A welding fixture holds a canister on a table while a robot carries the torch round it. This part is the column between foot plate and table.

- Height datum: the foot plate's upper face, z = 0. The table's underside is at z = 410 mm.
- On the table's upper side, on the same axis, stands a clamp sleeve made of pipe, 273 mm outside with a 12.5 mm wall.
- Four 6 mm holes go through the table, 117 mm from that axis. They open into the sleeve.
- Four upright gusset plates, 15 mm thick, will be set against the column at 90° to each other.
- If the robot runs into the canister it can push sideways with 7 kN at z = 750 mm. Nothing may bend permanently, and the seam should shift less than 0.2 mm.
- Indoors, painted with the fixture.
- 400 a year.

The push gives a moment of 7 × 0.75 = 5.25 kN m at the foot. I use the pipe that the clamp sleeve is already cut from, 273 × 12.5 mm in S235. The sleeve's wall then stands directly over the column's wall, so its load goes straight down through the table, and one stock size serves both pieces.

The section modulus is 637,000 mm³, so the push stresses it to about 8 MPa. The canister's seam moves about 0.05 mm, counting the pipe alone. Strength would allow much less metal; shared stock and stiffness decide.

The part is a plain length of 410 mm, sawn square at both ends. Square ends matter, because they set the table parallel to the foot before welding. It needs no holes: foot, table and gussets are all welded to its outside, and the air that the welding heats inside it escapes through the table's four holes. It weighs 33 kg, which two people can place.

CAD program (build123d, mm):

```python
"""Pedestal."""

import math
from build123d import *

BEAM_HEIGHT = 160
DECK_THICKNESS = 20
DECK_TOP = BEAM_HEIGHT + DECK_THICKNESS


def turned(profile, plane=Plane.XY):
    """The solid of a closed (radius, height) profile about the plane's normal. A third number rounds that corner."""
    profile = [p for p, q in zip(profile, [*profile[1:], profile[0]]) if math.dist(p[:2], q[:2]) > 1e-6]
    with BuildPart(mode=Mode.PRIVATE) as solid:
        with BuildSketch(Plane.XZ):
            add(outline(profile))
        revolve(axis=Axis.Z)
    return solid.part.solid().moved(plane.location)


def outline(corners):
    """A polygon as a sketch. A third number rounds that corner."""
    points = [tuple(p[:2]) for p in corners]
    clockwise = sum((b[0] - a[0]) * (b[1] + a[1]) for a, b in zip(points, [*points[1:], points[0]])) > 0
    with BuildSketch(mode=Mode.PRIVATE) as shape:
        Polygon(*(points[::-1] if clockwise else points), align=None)
        for x, y, radius in (p for p in corners if len(p) > 2):
            fillet(shape.vertices().sort_by_distance((x, y, 0))[0], radius)
    return shape.sketch


def oblong(x0, x1, y0, y1, radius=0):
    return [(x, y, radius) if radius else (x, y) for x, y in ((x0, y0), (x1, y0), (x1, y1), (x0, y1))]


def ring(inner, outer, z0, z1, plane=Plane.XY):
    """A plain ring or disc, by its diameters."""
    return turned(oblong(inner / 2, outer / 2, z0, z1), plane)


TABLE_TOP = 630
TABLE_THICKNESS = 15
FOOT_THICKNESS = 25
PIPE = 273
PIPE_WALL = 12.5
PEDESTAL_HEIGHT = TABLE_TOP - TABLE_THICKNESS - DECK_TOP - FOOT_THICKNESS
height = PEDESTAL_HEIGHT

with BuildPart() as pipe:
    add(ring(PIPE - 2 * PIPE_WALL, PIPE, 0, height))

result = pipe.part
```
